- Carries a quadcopter's front left rotor and swings level through 120°. Datum: hinge axis at the body's seat face; heights upward.
- Bearings: a 9 mm rim at heights 2.4 to 5.7; a 3.9 mm pin, its head's underside at 17.2.
- Between them: an 8.7 mm sliding cam, back face at 7.9, lifting up to 1.3, with keys 2.6 and 1.8 wide across the arm, reaching 5.4; a 7.8 mm spring above it, 50 to 70 N.
- Seat lug: 120° long, radii 4.8 to 7.1, 2.2 high, centred 60° from the folded arm towards opening.
- Motor: 22 mm base at 114 mm, height 13.5; four M2 on a 12 mm circle; 2.7 N lift.
- A leg spring, 4.4 mm inside, pushes up at 115 mm.
- Underside cover at height 5; 1.7 mm screws at 25 and 86 mm on the middle, and at 114 mm, 8.8 to each side.
- Five wires leave near the hinge, on the side that faces the body when the arm is folded. Three of them come down from the motor through a 4.4 x 3 mm opening in its base at 106.1 mm.
- The body's roof slopes in from height 15.
- 60,000 yearly.

The arm is a cantilever that also houses wires, so I make it a channel, open below and closed by the cover. PA6-GF30 gives the stiffness, and the hinge bore lies along the mould's pull.

The beam tapers from 14.2 to 13 mm wide and is 8.1 mm high, with walls of about 1.5 mm. Its weakest place is the wire notch beside the hinge. There 2.7 N x 106 mm = 286 N·mm acts on a section modulus of about 25 mm³, roughly 11 MPa.

The barrel is 14.5 mm across and narrows to 10.2 mm under the roof. Its bore is 9.1 mm on the rim and 4.0 mm on the pin, 12 mm apart, so lift doesn't load the sliding cam. Two unequal keyways keep the cam from going in half a turn out, but not upside down: its flat back must go in first. A 120° lug opposite the beam meets the seat's lug at both ends of the swing.

The 24 mm pod has a 1.8 mm thick bolting face for the motor, and under it a short stud that centres the leg spring.

The model, in build123d:

```python
"""Front arm left. X runs from the hinge axis to the motor; Z = 0 is the parting line, 8.5 mm above the body's seat face."""

import functools
import math
from build123d import *

WALL = 1.5
SHELF_Z = 40.5
INSIDE_R = 0.7
PILOT = {1.4: 1.1, 1.7: 1.35, 2: 1.6}
CLEAR = {1.4: 1.6, 1.6: 1.8, 1.7: 1.9, 2: 2.2}
BOSS = {1.4: 3.2, 1.7: 3.8, 2: 4.4}
BARREL_D, BARREL_FROM, BARREL_TO, BARREL_WALL = 14.5, 2.4, 17.2, 1.9
TURRET_D, TURRET_FROM = 10.2, 16.2  # a front barrel narrows under the top shell
LUG_H, LUG_R, LEAD_IN = 2.2, 4.8, 0.3
CAM_D = 9
CAM_PLAY = 0.1
CAM_BACK = 7.9
CAM_LIFT = 1.3
KEY_W, KEY_R, KEY_PLAY, GATE_ROOM = (2.6, 1.8), 5.4, 0.2, 0.6  # unlike keys: the cam can't go in half a turn out; room is left for the mark of each cam's gate
PIN_BORE = 4
SPRING_D = 7.8
FRONT_Z = 50.5
FRONT_L = 114
FRONT_SWING = 120
FRONT_W = (14.2, 13)
ARM_TOP, ARM_UNDER, ARM_WALL, ARM_LEAN, FLUTE = 4.6, -3.5, 1.4, 0.3, 0.5
POD_D, POD_TOP, POD_SEAT = 24, 5, 1.8
CHANNEL_FROM = 7.6
WIRE_NOTCH = (8.4, 14.4)
COVER_SCREWS = (25, -28, 8.8)
LEG_PIVOT = (1, -9)
LEG_SPRING_D = 6.2
LEG_SPRING_WIRE = 0.9
MOTOR_PCD = 12
SIDES = (1, -1)
CUT = Mode.SUBTRACT


def polar(r, angle):
    return r * math.cos(math.radians(angle)), r * math.sin(math.radians(angle))


def both(spots):
    """The spots on the left, and their twins on the right."""
    return [(x, s * y) for x, y in spots for s in SIDES]


def box(x0, x1, y0, y1, r=0):
    (x0, x1), (y0, y1) = sorted((x0, x1)), sorted((y0, y1))
    return [(x1, y0, r), (x1, y1, r), (x0, y1, r), (x0, y0, r)]


def rect(length, width, r=0, x=0, y=0):
    return box(x - length / 2, x + length / 2, y - width / 2, y + width / 2, r)


def corners(points):
    """Each corner of an anticlockwise outline: its place, the ways in and out, its turn and its radius."""
    flat = [Vector(x, y) for x, y, _ in points]
    for k, here in enumerate(flat):
        into, out = (here - flat[k - 1]).normalized(), (flat[(k + 1) % len(flat)] - here).normalized()
        yield here, into, out, math.atan2(into.cross(out).Z, into.dot(out)), points[k][2]


def inset(points, d):
    moved = []
    for here, into, out, turn, r in corners(points):
        p = here + Vector(0, 0, 1).cross(into + out).normalized() * (d / math.cos(turn / 2))
        moved.append((p.X, p.Y, r and max(r - math.copysign(1, turn) * d, 0.3)))
    return moved


def outline(points, z=0, on=Plane.XY):
    """The sketch of an outline with round corners."""
    ends, edges = [], []
    for here, into, out, turn, r in corners(points):
        reach = r * math.tan(abs(turn) / 2)
        ends.append((here - into * reach, here + out * reach, into))
    for k, (start, end, into) in enumerate(ends):
        if (start - ends[k - 1][1]).length > 1e-6:
            edges.append(Edge.make_line(ends[k - 1][1], start))
        if (end - start).length > 1e-6:
            edges.append(Edge.make_tangent_arc(start, into, end))
    return on.offset(z).location * Face(Wire(edges))


def sector(r0, r1, middle, span, z, on=Plane.XY):
    inner, outer = ([polar(r, middle + k * span / 2) for k in (-1, 0, 1)] for r in (r0, r1))
    edges = [Edge.make_line(inner[0], outer[0]), Edge.make_three_point_arc(*outer), Edge.make_line(outer[2], inner[2]), Edge.make_three_point_arc(*inner[::-1])]
    return on.offset(z).location * Face(Wire(edges))


def pad(points, z0, z1, draft=1, on=Plane.XY, mode=Mode.ADD):
    """An outline raised from z0 to z1, narrowing by its draft."""
    if draft:
        loft([outline(points, z0, on), outline(inset(points, abs(z1 - z0) * math.tan(math.radians(draft))), z1, on)], ruled=True, mode=mode)
    else:
        extrude(outline(points, z0, on), amount=z1 - z0, dir=on.z_dir, mode=mode)


def bowl(points, z0, z1, draft, r=INSIDE_R):
    """A pocket from z0 to its floor at z1, which meets the walls in a round."""
    with BuildPart() as pocket:
        pad(points, z0, z1, draft)
        fillet(pocket.faces().sort_by(Axis.Z)[-1 if z1 > z0 else 0].edges(), r)
    add(pocket.part, mode=CUT)


def posts(spots, z0, z1, d, draft=0.75, on=Plane.XY, mode=Mode.ADD):
    """Round posts rooted at z0, d across at their free end z1."""
    root, h = d / 2 + abs(z1 - z0) * math.tan(math.radians(draft)), abs(z1 - z0)
    with Locations(*(on.location * Pos(x, y, (z0 + z1) / 2) for x, y in spots)):
        Cone(*((root, d / 2) if z1 > z0 else (d / 2, root)), h, mode=mode) if draft else Cylinder(d / 2, h, mode=mode)


def holes(spots, z0, z1, d, draft=0, on=Plane.XY):
    posts(spots, z0, z1, d, draft, on, CUT)


def turned(profile, on=Plane.XY, mode=Mode.ADD):
    """A profile of radius, height and corner radius, revolved about the normal of its plane."""
    side = Plane(on.origin, x_dir=on.x_dir, z_dir=-on.y_dir)
    revolve(outline([(*p, 0)[:3] for p in profile], on=side), Axis(on.origin, on.z_dir), mode=mode)


HERE = [(0, 0)]
ALONG_X = Plane.YZ  # sketches in y and z
FRONT_SEAT = Plane.XY.offset(SHELF_Z + WALL - FRONT_Z)
KEY_TURNS = [90 * s for s in SIDES * 2]
MOTOR_HOLES = [polar(MOTOR_PCD / 2, 45 + 90 * k) for k in range(4)]


def cover_screws(length):
    first, second, aside = COVER_SCREWS
    return [(first, 0), (length + second, 0), *both([(length, aside)])]


def keys(reach, play=0):
    """The sliding cam's two keys, along its X."""
    return [box(0, s * reach, -(wide + play) / 2, (wide + play) / 2) for wide, s in zip(KEY_W, SIDES)]


def hinge_bore(on, lug_at, swing):
    """The arm's stop lug; the bore that runs on the 9 mm rim, with two keyways for the sliding cam; the spring's room; the bore that runs on the pin."""
    step, bore, keyed = CAM_BACK + CAM_LIFT, CAM_D + CAM_PLAY, Plane(on.location * Rot(Z=KEY_TURNS[0]))
    holes(HERE, -1, BARREL_FROM, BARREL_D + 0.6, on=on)
    extrude(sector(LUG_R, BARREL_D / 2 - 0.2, lug_at, 180 - swing / 2, BARREL_FROM, on), amount=-LUG_H, dir=on.z_dir)
    holes(HERE, BARREL_FROM, step, bore - 2 * (step - BARREL_FROM) * math.tan(math.radians(0.55)), 0.55, on)
    holes(HERE, step, BARREL_TO - BARREL_WALL, SPRING_D + 0.4, 0.55, on)
    for keyway in keys(KEY_R + GATE_ROOM, KEY_PLAY + 0.1):
        pad(keyway, BARREL_FROM, step, 0.55, keyed, CUT)
    holes(HERE, CAM_BACK, BARREL_TO + 1, PIN_BORE, on=on)
    holes(HERE, BARREL_FROM, BARREL_FROM + LEAD_IN + 0.1, bore - 0.35, 45, on)
    holes(HERE, BARREL_TO, BARREL_TO - LEAD_IN - 0.1, PIN_BORE - 0.2, 45, on)


def beam_section(width):
    half = width / 2
    return [(half - ARM_LEAN, ARM_UNDER, 0), (half, 0, 0), (half - 0.4, ARM_TOP, 1.8), (0.4 - half, ARM_TOP, 1.8), (-half, 0, 0), (ARM_LEAN - half, ARM_UNDER, 0)]


def strip(length, widths, start, less, r=0):
    """The plan of an arm's beam from start to the motor, less a margin on each side."""
    root, tip = widths[0] + (widths[1] - widths[0]) * start / length, widths[1]
    return [(length, less - tip / 2, r), (length, tip / 2 - less, r), (start, root / 2 - less, r), (start, less - root / 2, r)]


def arm_body(length, widths):
    """Beam and motor pod of an arm, still solid."""
    loft([outline(beam_section(w), x, ALONG_X) for w, x in zip(widths, (0, length))], ruled=True)
    turned([(0, ARM_UNDER), (POD_D / 2 - ARM_LEAN, ARM_UNDER), (POD_D / 2, 0), (POD_D / 2 - 0.25, POD_TOP, 0.6), (0, POD_TOP)], Plane((length, 0, 0)))
    pad(strip(length - POD_D / 2 - 4, widths, 14, 2.4, 2.5), ARM_TOP, ARM_TOP - FLUTE, 70, mode=CUT)


def arm_room(length, widths, start, notch_side):
    """Hollows an arm from below, leaving the cover's bosses; then the motor's holes and the wires' way out."""
    ceiling, seat, motor = ARM_TOP - FLUTE - ARM_WALL, POD_TOP - POD_SEAT, [(length + x, y) for x, y in MOTOR_HOLES]
    plan = strip(length, widths, 0, ARM_WALL + 0.1)
    plan[2:] = [(x0, y, 1) for x0, (_, y, _) in zip(start, plan[2:])]
    bowl(plan, ARM_UNDER, ceiling, 1)
    pod = POD_D / 2 - ARM_WALL - 0.3
    turned([(0, ARM_UNDER), (pod + 0.12, ARM_UNDER), (pod, seat, INSIDE_R), (0, seat)], Plane((length, 0, 0)), CUT)
    posts(cover_screws(length), seat + 0.2, ARM_UNDER, BOSS[1.7])
    holes(cover_screws(length), ARM_UNDER, ceiling - 0.2, PILOT[1.7])
    holes(motor, seat, POD_TOP, CLEAR[2])  # four M2 on a 12 mm circle
    holes([(length, 0)], POD_TOP - 0.7, POD_TOP, 5)  # relief for the shaft's clip
    pad(rect(4.4, 3, 1, length - 7.9), seat - 1, POD_TOP, 0, mode=CUT)
    pad(box(*notch_side), ARM_UNDER, 0, 2, mode=CUT)


@functools.cache
def make_front_arm_left():
    low, high = (FRONT_SEAT.origin.Z + z for z in (BARREL_FROM, BARREL_TO))
    with BuildPart() as arm:
        arm_body(FRONT_L, FRONT_W)
        turned([(0, low), (BARREL_D / 2 - 0.1, low), (BARREL_D / 2, 0), (BARREL_D / 2 - 0.1, ARM_TOP + 0.1), (TURRET_D / 2, FRONT_SEAT.origin.Z + TURRET_FROM), (TURRET_D / 2 - 0.05, high, 0.3), (0, high)])
        arm_room(FRONT_L, FRONT_W, (CHANNEL_FROM, CHANNEL_FROM), (*WIRE_NOTCH, 4, 9))
        posts([(FRONT_L + LEG_PIVOT[0], 0)], POD_TOP - POD_SEAT, POD_TOP - POD_SEAT - 1.2, LEG_SPRING_D - 2 * LEG_SPRING_WIRE - 0.5, 5)  # seats the leg's spring
        hinge_bore(FRONT_SEAT, 180, FRONT_SWING)
    return arm.part


result = make_front_arm_left()
```
